- The tail surface of a 12.5 g indoor flying toy; it steadies the craft in pitch.
- Datum: the tail's root, on the centre line.
- Frame: two carbon rods, 0.7 mm, each 29° off the centre line, ending 107 mm from the root. The film lies on top and is taped to them.
- The fork that holds the rods reaches 10 mm from the root along each; the film must stay off it.
- Trailing edge: unsupported between the rods, no more than 110 mm behind the root, and it must not flutter at about 4 m/s.
- Mass: 0.4 g at most, as it sits far behind the centre of mass.
- It gets bent in landings and must spring back.
- 50,000 a year.

Flutter asks for thick film and the mass limit for thin. The area comes to about 46 cm², so polyester of 0.05 mm weighs 0.3 g, while 0.1 mm would weigh 0.6 and break the limit. I take 0.05 mm. Polyester is springy, takes tape well, and at this thickness is cut straight from the roll on a steel-rule die.

The sides follow the rods and reach 0.6 mm sideways beyond their axes, so each rod is covered over its full width and the tape has film to hold. The front is cut square 11 mm behind the root, clear of the fork.

The trailing edge is one smooth curve, reaching 95.5 mm near the rods and drawn in to 84.5 mm on the centre line. This shallow notch takes away film where it is farthest from any support and most likely to flap. Whether that is enough for 0.05 mm film is still open: a finished tail must be held in a fan's stream at 4 m/s, and if its edge flutters, the notch must be cut deeper, at the cost of some area.

The model, in CadQuery:

```python
"""Tail film."""

from math import radians, tan
import cadquery as cq

TAIL_SPREAD = 29
TAIL_FRONT, TAIL_EDGE = 11, [(92, 51.6), (95.5, 41), (93.5, 28), (88.5, 15), (84.5, 0)]
TAIL_FILM = 0.05  # thickness: flutter of the free edge asks for more, the mass limit for less


def tail_outline():
    front = TAIL_FRONT * tan(radians(TAIL_SPREAD)) + 0.6
    edge = TAIL_EDGE + [(x, -y) for x, y in TAIL_EDGE[-2::-1]]
    return (
        cq.Workplane("XY")
        .moveTo(TAIL_FRONT, -front)
        .lineTo(TAIL_FRONT, front)
        .lineTo(*edge[0])
        .spline(edge[1:], includeCurrent=True)
        .close()
    )


result = tail_outline().extrude(TAIL_FILM / 2, both=True)
```
